This is the lower half of a six-rotor drone's body. Together with an upper half it clamps six arm tubes. Heights are from the arm plane, positions in mm from the centre.

- Outline, shared with the upper half: corners (±168, ±33), (±133, ±64), (±114, ±128), (±53, ±163.2).
- Upper half: 0.8 above the plane; its lip, 2.8 to 4.1 inside the edge, reaches 1 below.
- Tubes: every 60°, starting at radius 64; 35 wide, 40 high, corners 14.
- M4 bolts in 6 mm sleeves, 45.5 long, at radii 104 and 132; upper washer seats at +23. M4 rim screws at (159, ±26) on each arm.
- Round circuit board, 108 across, underside at −30, M3 screws at (±43, ±25). Two M16 cable glands at (±15, 0).
- Leg fittings: flat at −46, M4 screws at x ±85 and ±107, y ±50 and ±86.
- Lift: 122 N per arm at radius 822.
- 1,500 a year, outdoors.

Each arm bends the rim with 122 N × 654 mm = 80 N m, so the part needs depth and many seats in one piece. I mould it in glass-filled nylon.

Ribs 2.3 mm thick run beside and between the troughs and tie the bolt bosses together. Their pockets open downward under a 2.5 mm deck, with 1.2 mm radii inside. The central well opens upward for the board and has two drain holes.

The mould's halves close on each other along the trough sides, so these lean 4 degrees and the tube wedges between them. The lower washer seats lie at −23. The stack is then 46 mm against a 45.5 mm sleeve, and the bolts squeeze tube and plastic by 0.5 mm before they land on steel.

The thick rim is cored out to keep the walls even. Rim, board and leg screws go into metal inserts, because they may be undone in repairs. A groove takes the upper half's lip. That lip is no seal, and rain can creep into the eight hollows cored into the rim from above. Without drains it would stay there, up to about 40 ml in each of the four long ones, and might crack the walls when it freezes. So each hollow has a 4 mm drain hole through its floor, centred 10.5 mm inside the edge and clear of the leg fittings.

The model, in build123d:

```python
"""Lower body."""

from functools import cache
from math import cos, hypot, radians, tan
from build123d import *

ARMS = range(6)
ARM_STEP = 60
DRAFT = 1
RIB_DRAFT = 0.6
SHUT_OFF = 4  # lean of the faces on which a mould's halves close on each other
LEAD_IN = 0.6
SPLIT = 0.4  # half the gap of a split clamp
BODY_R = 168
BODY_QUARTER = [(BODY_R, 33), (133, 64), (114, 128), (53, 163.2)]
BODY_KNEE = -30
BODY_BOTTOM = -46
BODY_BEVEL = 12
BODY_WALL, WEB, RIB = 3, 2.5, 2.3
POCKET_R = 1.2  # inside corners of both halves: half a wall
BAND = 15  # hollow rim of the lower half
WELL_R = 60  # central well, from its centre to its flats
RING_RIBS = (90, 118, 146)
SIDE_RIB_Y, LEG_RIB_X, LEG_RIB_Y = 20, 123.8, 19.8  # the ribs that run through the leg bosses start inside the side ribs
ROOT_BOLTS, ROOT_SEAT, ROOT_BOSS_D, ROOT_WELL_D = (104, 132), 23, 17, 13
BODY_GAP = 2 * SPLIT
LIP_EDGES, LIP_Z = (2.8, 4.1), -1  # a lip inside the rim closes that gap
ROOT_SLEEVE = (4.2, 6)
ROOT_HOLE_D = ROOT_SLEEVE[1] + 0.1
RIM_SCREWS = [(159, -26), (159, 26)]
CABLE_NOTCH_D = 30
VENT_W, VENT_PITCH, VENT_R = 5, 7.5, 0.8
BOARD_Z = -30
BOARD_HOLES = [(x, y) for x in (-43, 43) for y in (-25, 25)]
GLAND_X = 15
GLAND_D = 16
WELL_DRAINS = [(0, -50), (0, 50)]
RIM_DRAINS = [(sx * x, sy * y) for sx in (1, -1) for sy in (1, -1) for x, y in ((108.4, 110), (45, 152.7))]  # one in each hollow of the rim that opens upward
TUBE_W = 35
TUBE_H = 40
TUBE_CORNER = 14
TUBE_START = 64
TROUGH_W, TROUGH_CROWN = TUBE_W + 0.9, 21  # the mouth of its seat in the body, and the flat on that seat's back
LEG_Y = 68
LEG_SCREWS = [(x, y) for x in (85, 107) for y in (-18, 18)]  # x from the centre, y from the leg


def both_sides(half):
    """An anticlockwise outline from its +x half."""
    return half + [(-x, y) for x, y in reversed(half)]


def swung(point, angle):
    v = Vector(*point).rotate(Axis.Z, angle)
    return v.X, v.Y


def inset(points, by):
    """An anticlockwise polygon with every side moved inward."""
    moved = []
    for a, b, c in zip(points[-1:] + points, points, points[1:] + points[:1]):
        n, m = (Vector(p[1] - q[1], q[0] - p[0]).normalized() for p, q in ((a, b), (b, c)))
        corner = Vector(*b) + (n + m) * (by / (1 + n.dot(m)))
        moved.append((corner.X, corner.Y))
    return moved


def stepped(points, levels):
    """A faceted solid through levels (z, inset) of one polygon."""
    loops = [[(x, y, z) for x, y in inset(points, by)] for z, by in levels]
    sides = [(a[i - 1], a[i], b[i], b[i - 1]) for a, b in zip(loops, loops[1:]) for i in range(len(points))]
    return Solid(Shell([Face(Wire.make_polygon(corners)) for corners in (loops[0], *sides, loops[-1])]))


def prism(points, z0, z1, draft=DRAFT):
    """A polygon at z0, narrowing toward z1."""
    return stepped(points, [(z0, 0), (z1, abs(z1 - z0) * tan(radians(draft)))])


def oblong(x0, x1, y0, y1):
    return [(x0, y0), (x1, y0), (x1, y1), (x0, y1)]


def turned(profile):
    """A profile of (radius, z) revolved about z."""
    with BuildPart() as solid:
        with BuildSketch(Plane.XZ):
            Polygon(*profile, align=None)
        revolve(axis=Axis.Z)
    return solid.part


def peg(d, z0, z1, draft=0.0):
    """A round boss or pin, d across at z0, narrowing toward z1."""
    return turned([(0, z0), (d / 2, z0), (d / 2 - abs(z1 - z0) * tan(radians(draft)), z1), (0, z1)])


def lead_in(d, z):
    """The chamfer at the upper mouth of a hole."""
    return turned([(0, z - LEAD_IN), (d / 2, z - LEAD_IN), (d / 2 + LEAD_IN, z), (0, z)])


def rib(a, b, height, thick=RIB):
    """A drafted rib from a to b, standing on z = 0."""
    length = hypot(b[0] - a[0], b[1] - a[1])
    dx, dy = (a[1] - b[1]) * thick / 2 / length, (b[0] - a[0]) * thick / 2 / length
    return prism([(a[0] - dx, a[1] - dy), (b[0] - dx, b[1] - dy), (b[0] + dx, b[1] + dy), (a[0] + dx, a[1] + dy)], 0, height, RIB_DRAFT)


def rounded(pockets, mouth, radius=POCKET_R):
    """Pockets that open at the height mouth, each with all its other edges rounded."""
    return [pocket.fillet(radius, [edge for edge in pocket.edges() if abs(edge.center().Z - mouth) > 0.01]) for pocket in pockets.solids()]


def barrel(width, height, corner, x0, x1):
    """A rounded bar along x, its sides drafted from z = 0."""
    top = width / 2 - height / 2 * tan(radians(DRAFT))
    with BuildPart() as solid:
        with BuildSketch(Plane.YZ.offset(x0)) as section:
            Polygon(*both_sides([(top, -height / 2), (width / 2, 0), (top, height / 2)]), align=None)
            fillet([v for v in section.vertices() if abs(v.Y) > 1], corner)
        extrude(amount=x1 - x0)
    return solid.part


ALONG_X = Rot(0, 90, 0)
FLIP = Rot(180, 0, 0)
OUTLINE = both_sides([(x, -y) for x, y in reversed(BODY_QUARTER)] + BODY_QUARTER)
WELL = [swung((WELL_R / cos(radians(30)), 0), 30 + ARM_STEP * k) for k in ARMS]
BODY_END = BODY_QUARTER[-1][1]
LEG_BOSSES = [(sx * x, sy * LEG_Y + y) for sx in (1, -1) for sy in (-1, 1) for x, y in LEG_SCREWS]
LEAN = tan(radians(DRAFT))


@cache
def arm_trough():
    """The upper seat of an inner tube, which bears on its crown and wedges between its leaning sides, and the cable notch into the well."""
    foot = LIP_Z - 1
    with BuildPart() as trough:
        with BuildSketch(Plane.YZ.offset(TUBE_START - 0.3)) as section:
            Polygon(*both_sides([(TROUGH_W / 2 - z * tan(radians(SHUT_OFF)), z) for z in (foot, TUBE_H / 2)]), align=None)
            fillet(section.vertices().group_by(Axis.Y)[-1], TUBE_CORNER - 0.2)
        extrude(amount=BODY_R)
        add(ALONG_X * peg(CABLE_NOTCH_D, 0, TUBE_START))
        add(prism(oblong(WELL_R - 4, BODY_R + 10, -TUBE_W, TUBE_W), foot, TUBE_H, SHUT_OFF), mode=Mode.INTERSECT)
    return trough.part


def rim_band(outer, inner, z0, z1):
    """A band between two insets of the body's outline, narrowing toward z1."""
    return prism(inset(OUTLINE, outer), z0, z1) - prism(inset(OUTLINE, inner), z0, z1, -DRAFT)


def trough_wall():
    with BuildPart() as wall:
        with BuildSketch(Plane.YZ.offset(WELL_R + 1.5)):
            top = TUBE_H / 2 + WEB
            Polygon(*both_sides([(TROUGH_CROWN / 2, -top), (SIDE_RIB_Y, -13.5), (SIDE_RIB_Y, 13.5), (TROUGH_CROWN / 2, top)]), align=None)
        extrude(amount=BODY_R - WELL_R)
    return wall.part


def ribbing(height, rings, reach):
    """Troughs, bolt bosses and the web of ribs that both body halves have."""
    sector = [trough_wall(), rib(swung((WELL_R + 11, 0), 30), swung((reach, 0), 30), height)]
    sector += [rib((WELL_R + 1.5, y), (BODY_R, y), height) for y in (-SIDE_RIB_Y, 0, SIDE_RIB_Y)]
    sector += [Pos(x, 0) * peg(ROOT_BOSS_D, height, 0, -RIB_DRAFT) for x in ROOT_BOLTS]
    loops = [[swung((r, y), ARM_STEP * k) for k in ARMS for y in (-SIDE_RIB_Y, SIDE_RIB_Y)] for r in rings]
    hoops = [prism(inset(loop, -RIB / 2), 0, height, RIB_DRAFT) - prism(inset(loop, RIB / 2), 0, height, -RIB_DRAFT) for loop in loops]
    return [Rot(0, 0, ARM_STEP * k) * part for k in ARMS for part in sector] + hoops + [prism(inset(WELL, -BODY_WALL), 0, height, RIB_DRAFT)]


def well_room():
    return rounded(prism(inset(WELL, -0.5), 0, BODY_BOTTOM + WEB, RIB_DRAFT), 0)[0]


knee, floor = -BODY_KNEE * LEAN, BODY_BOTTOM + WEB
bosses = [Pos(x, y) * peg(10, BODY_BOTTOM - 1, 0, -RIB_DRAFT) for x, y in LEG_BOSSES]
outer_ring = [((RING_RIBS[1], -SIDE_RIB_Y), (RING_RIBS[1], SIDE_RIB_Y)), ((LEG_RIB_X, LEG_RIB_Y), swung((LEG_RIB_X, -LEG_RIB_Y), ARM_STEP))]
ribs = ribbing(BODY_BOTTOM - 1, RING_RIBS[:1], BODY_R) + [Rot(0, 0, ARM_STEP * k) * rib(a, b, BODY_BOTTOM - 1) for k in ARMS for a, b in outer_ring]
pockets = prism(inset(OUTLINE, BAND), BODY_BOTTOM - 0.5, -WEB, RIB_DRAFT) - (ribs + bosses)
# The rim is cored from above, except under the arms and at both ends, where slots core it from below.
slotted = [(ARM_STEP * k, BODY_R, 8) for k in ARMS] + [(90, BODY_END, 10), (270, BODY_END, 10)]
channel = stepped(OUTLINE, [(0, WEB), (BODY_KNEE + 1, WEB + knee), (BODY_KNEE - 10, WEB + 8)]) - prism(inset(OUTLINE, BAND - 1.8), 0, BODY_BOTTOM, -RIB_DRAFT)
channel = channel.fillet(POCKET_R, channel.edges().group_by(Axis.Z)[0])
channel -= [Rot(0, 0, a) * prism(oblong(r - 20, r + 5, -n * VENT_PITCH / 2 - 1, n * VENT_PITCH / 2 + 1), 0, BODY_BOTTOM, -RIB_DRAFT) for a, r, n in slotted]
moat = prism(oblong(BODY_R - BAND + 2, BODY_R - WEB, 19.6, 21.4), 0, -9.5) + prism(oblong(BODY_R - 4.4, BODY_R - WEB, 19.6, 31.5), 0, -9.5)  # round a rim screw's boss
channel += [Rot(0, 0, ARM_STEP * k) * part for k in ARMS for part in (moat, mirror(moat, Plane.XZ))]
with BuildPart() as body:
    add(stepped(OUTLINE, [(0, 0), (BODY_KNEE, knee), (BODY_BOTTOM, BODY_BEVEL)]))
    add(rounded(pockets, BODY_BOTTOM - 0.5), mode=Mode.SUBTRACT)
    add(channel, mode=Mode.SUBTRACT)
    add(rim_band(LIP_EDGES[0] - 0.5, LIP_EDGES[1] + 0.3, 0, LIP_Z - BODY_GAP), mode=Mode.SUBTRACT)
    for angle, r, count in slotted:
        slot = prism(oblong(r - BAND + WEB, r - BODY_WALL, -VENT_W / 2, VENT_W / 2), BODY_BOTTOM, LIP_Z - WEB, RIB_DRAFT)
        slots = Part() + [Pos(0, (i - (count - 1) / 2) * VENT_PITCH) * slot for i in range(count)]
        if r == BODY_R:
            slots -= [barrel(TROUGH_W + 2 * WEB, TUBE_H + 2 * WEB, TUBE_CORNER + WEB, r - 20, r), prism(oblong(r - 20, r, -40, 40), 0, -12, 0)]
        add(rounded(Rot(0, 0, angle) * slots, BODY_BOTTOM, VENT_R), mode=Mode.SUBTRACT)
    with Locations(*RIM_DRAINS):
        add(peg(4, BODY_KNEE, BODY_BOTTOM), mode=Mode.SUBTRACT)
    # The well, with its floor and the distribution board's bosses
    add(well_room(), mode=Mode.SUBTRACT)
    with Locations(*BOARD_HOLES):
        add(peg(8, BOARD_Z, floor, -DRAFT))
        add([peg(4, BOARD_Z, BOARD_Z - 8), peg(3.6, BOARD_Z - 8, floor, DRAFT)], mode=Mode.SUBTRACT)
    with Locations((-GLAND_X, 0), (GLAND_X, 0)):
        add(peg(GLAND_D + 0.3, floor, BODY_BOTTOM), mode=Mode.SUBTRACT)
    with Locations(*WELL_DRAINS):
        add(peg(4, floor, BODY_BOTTOM), mode=Mode.SUBTRACT)
    with PolarLocations(0, 6):
        add(FLIP * arm_trough(), mode=Mode.SUBTRACT)
        with Locations(*[(x, 0) for x in ROOT_BOLTS]):
            add(peg(ROOT_WELL_D, -ROOT_SEAT, BODY_BOTTOM, -RIB_DRAFT), mode=Mode.SUBTRACT)
            add(peg(ROOT_HOLE_D, 0, -ROOT_SEAT) + lead_in(ROOT_HOLE_D - 0.4, -TUBE_H / 2), mode=Mode.SUBTRACT)
        with Locations(*RIM_SCREWS):
            add(peg(5, 0, -10), mode=Mode.SUBTRACT)
    with Locations(*LEG_BOSSES):
        add(peg(5, BODY_BOTTOM, BODY_BOTTOM + 10), mode=Mode.SUBTRACT)
        add(peg(6.4, 0, BODY_BOTTOM + 12, RIB_DRAFT), mode=Mode.SUBTRACT)

result = body.part
```
